- 1,500 a year. Carries piston thrust out through the slot of an air cylinder to a coupling. The coupling guides it; it must never touch the barrel.
- Datum: piston centre, y along the bore, x toward the slot, z up.
- Barrel: bore 18; slot 3 mm at its narrowest; side face at x 17.
- Piston ends push at y ±20. Their tongues, 7.2 x 2.7 mm there, centred on x -2.5, are towed by 2 mm pins at y ±15. A 20 x 7 x 3 mm magnet sits between them.
- Bands pass lengthwise: a 6 mm one at x 3.7 to 6.3, a 6.2 mm one at x 19.6. Plastic guides on both ends, held in the part's mid-plane, part them.
- Coupling: sits at z 6, with an M4 screw at x 26 and 3 mm dowels at x 29.5, y ±15.
- Wipers close the outer ends at y ±39.5, each held by a tenon in the outer band's tunnel and an M2 screw from the outer face at y ±35.5; outer face no further than x 33.
- Felt strips, 1.5 mm square, close the gap to the barrel's side face along both long sides.
- Load: 204 N either way.

Thrust, both bands and the magnet all run lengthwise, so body, neck, driver and three tunnels fit one 6063-T6 extrusion. Milling then cuts body and neck back to 40 mm, while the driver stays 79 mm long.

- **Body:** 16.8 mm across, 0.6 mm clear of the bore all round.
- **Neck:** 2.2 mm thick, 0.4 mm clear each side in the slot. L-shaped slots in its ends hold the plastic guides and leave 30 mm of length. Bending there is 204 × 14 / (2.2 × 30² / 6) = 9 MPa, so the thin neck is enough.
- **Driver:** 12 mm high, from x 17.5 to 33, which gives 0.5 mm over the barrel's side.
- **Tunnels:** 6.8 mm wide for the bands. A socket 8 x 3.3 mm holds the magnet and gives the tongues 0.3 mm of float.

The driver's floor is opened at both ends, so the outer band can rise into its tunnel. Dowel seats are reamed to 2.98 mm for a press fit. The piece is anodised.

The part in CadQuery (millimetres):

```python
"""Yoke."""

import math
import cadquery as cq

NX = (-1, 0, 0)
NZ = (0, 0, -1)
SIDES = (-1, 1)
TAP_DRILL = {2: 1.6, 2.5: 2.05, 3: 2.5, 4: 3.3, 5: 4.2, 6: 5.0}
DRILL_POINT = 0.3  # height of a 118 degree point, in diameters
LEAD = 0.3  # lead-in chamfer of holes
DIE_R = 0.4  # least corner radius of the extrusions
BORE = 18  # sized to H9 by the extruder, and hard anodised
SQUARE = 34
HALF = SQUARE / 2
SIDE_X = 33  # outer face of coupling and driver
EDGE_R = 0.6
COUPLING_W = 14
COUPLING_X = SIDE_X - COUPLING_W / 2
DRIVER_H = 12
COUPLING_Z = DRIVER_H / 2
DOWEL_D, DOWEL_X, DOWEL_Y = 3, 29.5, 15
DOWEL_DEEP, DOWEL_GRIP = 4.5, 0.02  # pressed into the driver
YOKE_D, NECK_T, NECK_L = 16.8, 2.2, 40
DRIVER_X, DRIVER_L = 17.5, 79
TUNNEL_W = 6.8  # the bands' ways through the yoke
SEAL_TUNNEL, COVER_TUNNEL = (3, 6.5), (19, 22.5)
FLOOR_R = 2.6  # corners of the opening that lets the cover band into the driver
SOCKET_X, SOCKET_W, SOCKET_T = -2.5, 8, 3.3  # takes the magnet and the piston ends' tongues
FORK_X, FORK_W, FORK_THROAT = 13, 5, 2  # a deflector snaps into an L-slot in each end of the neck
CATCH_W, CATCH_L = 7, 3  # the L's foot points at the bore, and gives the barb a flat shoulder
CATCH_X = FORK_X - (CATCH_W - FORK_W) / 2
PIN_D = 2
PISTON_PIN_Y = 15
WIPER_SCREW_Y, DRIVER_HOLE_Y = 35.5, 30
WIPER_SCREW_SINK = 2.5
FELT, FELT_SQUEEZE = 1.5, 0.25  # a square felt strip in a rebate closes each long side of the driver
FELT_X = HALF - FELT_SQUEEZE + FELT / 2


def turned(outline):
    """The solid that an outline of (radius, z) sweeps about z."""
    return cq.Workplane("XZ").polyline(outline).close().revolve(360, (0, 0, 0), (0, 1, 0)).val()


def holes(spots, way, d, depth, lead=0, tap=0, thread=0, flat=False):
    """The cutters of a hole pattern."""
    mouth = (tap or d) / 2
    steps = [(mouth + lead, 0), (mouth, lead)] if lead else [(mouth, 0)]
    if tap and thread < depth:
        steps += [(mouth, thread), (d / 2, thread)]
    steps += [(steps[-1][0], depth), (0, depth + (0 if flat else DRILL_POINT * d))]
    cutter = turned([(0, 0), *steps])
    return cq.Compound.makeCompound([cutter.moved(cq.Plane(spot, normal=way).location) for spot in spots])


def tapped(spots, way, size, thread, depth, lead=LEAD):
    """A pattern of metric tapped holes."""
    return holes(spots, way, TAP_DRILL[size], depth, lead, size, thread)


def rounded_bar(near, far, height, radius):
    """A bar along y, as long as the driver, with rounded long edges."""
    bar = cq.Workplane().box(far - near, DRIVER_L, height).edges("|Y").fillet(radius)
    return bar.translate(((near + far) / 2, 0, 0))


WIPER_SCREW_SPOTS = [(SIDE_X, s * WIPER_SCREW_Y, 0) for s in SIDES]
DOWEL_SPOTS = [(DOWEL_X, s * DOWEL_Y, COUPLING_Z) for s in SIDES]

PISTON_PIN_HOLES = holes([(SOCKET_X, s * PISTON_PIN_Y, YOKE_D / 2) for s in SIDES], NZ, PIN_D, YOKE_D)
COUPLING_TAP = tapped([(COUPLING_X, 0, COUPLING_Z)], NZ, 4, DRIVER_H, DRIVER_H)
DRIVER_TAPS = tapped([(SIDE_X, s * DRIVER_HOLE_Y, 0) for s in SIDES], NX, 4, 6, 8)
WIPER_SCREW_HOLES = holes(WIPER_SCREW_SPOTS, NX, 2.4, SIDE_X - COVER_TUNNEL[1] + 0.5)
WIPER_SCREW_SINKS = holes(WIPER_SCREW_SPOTS, NX, 4.2, WIPER_SCREW_SINK, flat=True)
DOWEL_SEATS = holes(DOWEL_SPOTS, NZ, DOWEL_D - DOWEL_GRIP, DOWEL_DEEP, LEAD, flat=True)  # reamed
SEAT_PILOTS = holes(DOWEL_SPOTS, NZ, DOWEL_D - 0.2, DOWEL_DEEP + 0.7)

# body, neck and driver
yoke = (
    cq.Workplane("XZ", origin=(0, DRIVER_L / 2, 0))
    .circle(YOKE_D / 2)
    .extrude(DRIVER_L)
    .union(cq.Workplane().box(DRIVER_X, DRIVER_L, NECK_T, centered=(False, True, True)))
    .union(rounded_bar(DRIVER_X, SIDE_X, DRIVER_H, EDGE_R))
    .edges("|Y")
    .filter(lambda e: math.isclose(abs(e.Center().z), NECK_T / 2, abs_tol=1e-5))
    .fillet(DIE_R)
)

# felt rebates, tunnels and socket
felts = cq.Workplane().pushPoints([(FELT_X, 0, s * (DRIVER_H - FELT) / 2) for s in SIDES]).box(FELT, DRIVER_L, FELT)
yoke = yoke.cut(felts)
for near, far in (SEAL_TUNNEL, COVER_TUNNEL):
    yoke = yoke.cut(rounded_bar(near, far, TUNNEL_W, DIE_R))
yoke = yoke.cut(rounded_bar(SOCKET_X - SOCKET_W / 2, SOCKET_X + SOCKET_W / 2, SOCKET_T, DIE_R))

# body and neck are shorter than the driver
ends = cq.Workplane("YZ", origin=(DRIVER_X, 0, 0)).pushPoints([(s * (NECK_L + DRIVER_L) / 2, 0) for s in SIDES])
yoke = yoke.cut(ends.rect(DRIVER_L, BORE).extrude(-DRIVER_X - BORE / 2))

# the cover band rises through the driver's floor
yoke = yoke.cut(
    ends.rect(DRIVER_L, TUNNEL_W).extrude(COVER_TUNNEL[0] + DIE_R - DRIVER_X).edges("|X").fillet(FLOOR_R)
)

# L-slots for the deflectors
forks = (
    cq.Workplane()
    .pushPoints([(FORK_X, s * NECK_L / 2) for s in SIDES])
    .rect(FORK_W, 2 * FORK_THROAT + CATCH_L)
    .extrude(NECK_T, both=True)
)
catches = (
    cq.Workplane()
    .pushPoints([(CATCH_X, s * (NECK_L / 2 - FORK_THROAT - CATCH_L / 2)) for s in SIDES])
    .slot2D(CATCH_W, CATCH_L)
    .extrude(NECK_T, both=True)
)
yoke = yoke.cut(forks).cut(catches)

for pattern in (
    PISTON_PIN_HOLES,
    COUPLING_TAP,
    SEAT_PILOTS,
    DOWEL_SEATS,
    DRIVER_TAPS,
    WIPER_SCREW_HOLES,
    WIPER_SCREW_SINKS,
):
    yoke = yoke.cut(pattern)

result = yoke
```
